- Housing and seat of a pressure cooker's relief valve. It must open at about 170 kPa and close again by itself.
- Datum: top of the lid at the valve, measuring up.
- Lid: 1.5 mm thick, 8.2 mm hole, flat seat 15 mm across. Nut below: M8 × 1, 6.8 mm high. Silicone washer above: 14 mm outside, 10 mm bore, 1.5 mm thick, to be squeezed to 1.2.
- Plastic handle over the lid: 14.5 mm hole; hexagon pocket 16.5 mm across flats, floor at 10.8, face at 13.5. The body must hold the handle down.
- Valve rod: carries a 90° silicone cone, 2.8 to 6.8 mm across, pressed on the seat with 3.4 N.
- Cap: M10 × 1 spigot, 6.5 mm long. It sets the spring, lets the steam out through four 2.4 mm holes in its side, must not touch the handle, and comes off for cleaning.
- Salty steam. 200,000 a year.

The opening pressure fixes the bore: 3.4 N / 0.17 MPa = 20 mm², so 5 mm. The seat is simply the edge where this bore meets the flat floor of a 9 mm chamber. A sharp edge on a soft cone seals along a narrow line, so the sealed area stays well defined.

The spring's setting must not depend on plastic or rubber. The cap therefore tightens on the body's steel top, 13.8 mm above the lid and 0.3 mm clear of the handle. Below, a 10 mm shoulder, 1.2 mm high, stands directly on the lid inside the washer, which limits the squeeze to 20%.

The top 3 mm is a hexagon, 16 mm across flats. It sits in the handle's pocket, holds the handle down, and keeps the body from turning while the nut is tightened from below.

The body is 304 against salt, turned from hexagon bar, so the head's flats need no milling.

CAD program (FreeCAD, mm):

```python
"""Safety body. z = 0 is the top of the squeezed washer, 1.2 mm above the lid.

SAFETY_Z, HEAD_Z and RED_CAP_Z are heights above the cooker's underside.
"""

import math

import FreeCAD as App
import Part
from FreeCAD import Vector

PORT_PITCH = 1
PORT_D = 8
PORT_L = 10.5
PORT_SHOULDER = 1
WASHER_SQUEEZED = 1.2
SAFETY_Z = 163 + WASHER_SQUEEZED  # height of its flat seat, and the washer
HEAD_Z = 176.5  # face of the upper handle
RED_CAP_Z = HEAD_Z + 0.3  # the cap is tightened on the valve's body, clear of the handle
SAFETY_H = RED_CAP_Z - SAFETY_Z
SAFETY_D, SAFETY_AF, SAFETY_HEAD = 14, 16, 3  # the body's hexagon head lies in the handle and holds its nose down
SAFETY_SEAT, SAFETY_BORE = 1, 5  # the seat is the edge of the bore
SAFETY_THREAD, SAFETY_TAPPED, SAFETY_MOUTH = 10, 7.5, (10.3, 1.7)  # M10 x 1; diameter and depth of its counterbore


def port_profile(d, length):
    """The threaded end of a valve, and the shoulder that seats on the lid."""
    shoulder = d / 2 + PORT_SHOULDER
    return [(d / 2 - 0.7, -length), (d / 2, 0.7 - length), (d / 2, -WASHER_SQUEEZED), (shoulder, -WASHER_SQUEEZED), (shoulder, 0)]


def bore(d, depth):
    """A round cutter that goes down from the top of the body."""
    return Part.makeCylinder(d / 2, depth, Vector(0, 0, SAFETY_H - depth))


mouth_d, mouth_depth = SAFETY_MOUTH
profile = [
    (0, -PORT_L),
    *port_profile(PORT_D, PORT_L),
    (SAFETY_D / 2, 0),
    (SAFETY_D / 2, SAFETY_H),
    (0, SAFETY_H),
]
points = [Vector(x, 0, z) for x, z in profile]
body = Part.Face(Part.makePolygon(points + points[:1])).revolve(Vector(0, 0, 0), Vector(0, 0, 1), 360)

head_r = SAFETY_AF / 2 / math.cos(math.radians(30))
corners = [
    Vector(head_r * math.cos(math.radians(60 * i)), head_r * math.sin(math.radians(60 * i)), SAFETY_H - SAFETY_HEAD)
    for i in range(6)
]
head = Part.Face(Part.makePolygon(corners + corners[:1])).extrude(Vector(0, 0, SAFETY_HEAD))

body = body.fuse(head).removeSplitter()
body = body.cut(bore(SAFETY_BORE, SAFETY_H + PORT_L + 1))
body = body.cut(bore(SAFETY_THREAD - PORT_PITCH, SAFETY_H - SAFETY_SEAT))
body = body.cut(bore(SAFETY_THREAD, SAFETY_TAPPED))
body = body.cut(bore(mouth_d, mouth_depth))

result = body.removeSplitter()
Part.show(result)
```
